A drone's plug-in arm ends in a round spigot, 45.8 mm across and 55 mm long, behind a 52 mm flange, and this piece receives it and ties it to the frame. Measured from the flange's face, two M4 screws enter the spigot from above at 12 and 45 mm, and the frame's hub, 56 mm across and bored to suit this piece, holds the last 13.5 mm before a stop at 74 mm. The rotor pulls up with 50 N at 368 mm beyond the flange; the arm must come out and go back without play that can be felt, in the open air and in rain. The yearly need is 200.

It is a plain tube, so it is turned and bored from 6061-T6 bar, then cross-drilled and anodised.

The bore is 46 mm, 0.2 mm over the spigot, so that the arm slides in by hand; the two M4 screws then clamp it. A chamfer at the mouth leads it in. The outside is 48.4 mm, which leaves a 1.2 mm wall and still gives the hub almost 4 mm of metal around it.

At the inner screw hole the moment is 50 N x 413 mm = 20.7 N m. Over about 1,930 mm³ that makes 11 MPa, so even three times as much at the hole's edge is harmless.

The far end is bonded in the hub. A 3 mm hole in its side, 9 mm from that end, takes a pin that stops it from turning. The screw holes are 4.3 mm and go through the upper wall only.

The model, in build123d:

```python
"""Short socket."""

from build123d import *

SOCKET_BORE = 46
SOCKET_D = 48.4
LONG_SOCKET = 108
SHORT_SOCKET = 74
SOCKET_PIN_X, SOCKET_PIN_D = 9, 3
CABLE_SLOT = (-73, 30, 13)  # middle, length, width
ARM_SCREWS, ARM_SCREW_HOLE = (-12, -45), 4.3


def outline(points, plane=Plane.XZ):
    """A closed figure of straight sides, to revolve or extrude."""
    with BuildSketch(plane) as sketch:
        Polygon(*points, align=None)
    return sketch.sketch


def rounds(spots, d, plane=Plane.XY):
    with BuildSketch(plane) as sketch:
        with Locations(*spots):
            Circle(d / 2)
    return sketch.sketch


def socket_profile(length):
    """Radius and place along the arm, from the mouth round the outside and back through the bore."""
    r, body = SOCKET_BORE / 2, SOCKET_D / 2
    return [(r + 0.5, 0), (body - 0.2, 0), (body, -0.2), (body, 1 - length), (body - 0.3, -length), (r, -length), (r, -1)]


def socket_slot():
    with BuildSketch() as slot:
        with Locations((CABLE_SLOT[0], 0)):
            SlotOverall(*CABLE_SLOT[1:])
    return slot.sketch


length = SHORT_SOCKET

with BuildPart() as socket:
    revolve(outline([(x, r) for r, x in socket_profile(length)], Plane.XY), Axis.X)
    extrude(rounds([(x, 0) for x in ARM_SCREWS], ARM_SCREW_HOLE), SOCKET_D, mode=Mode.SUBTRACT)
    extrude(rounds([(SOCKET_PIN_X - length, 0)], SOCKET_PIN_D, Plane.XZ), -SOCKET_D, mode=Mode.SUBTRACT)
    if length == LONG_SOCKET:
        extrude(socket_slot(), SOCKET_D, mode=Mode.SUBTRACT)

result = socket.part
```
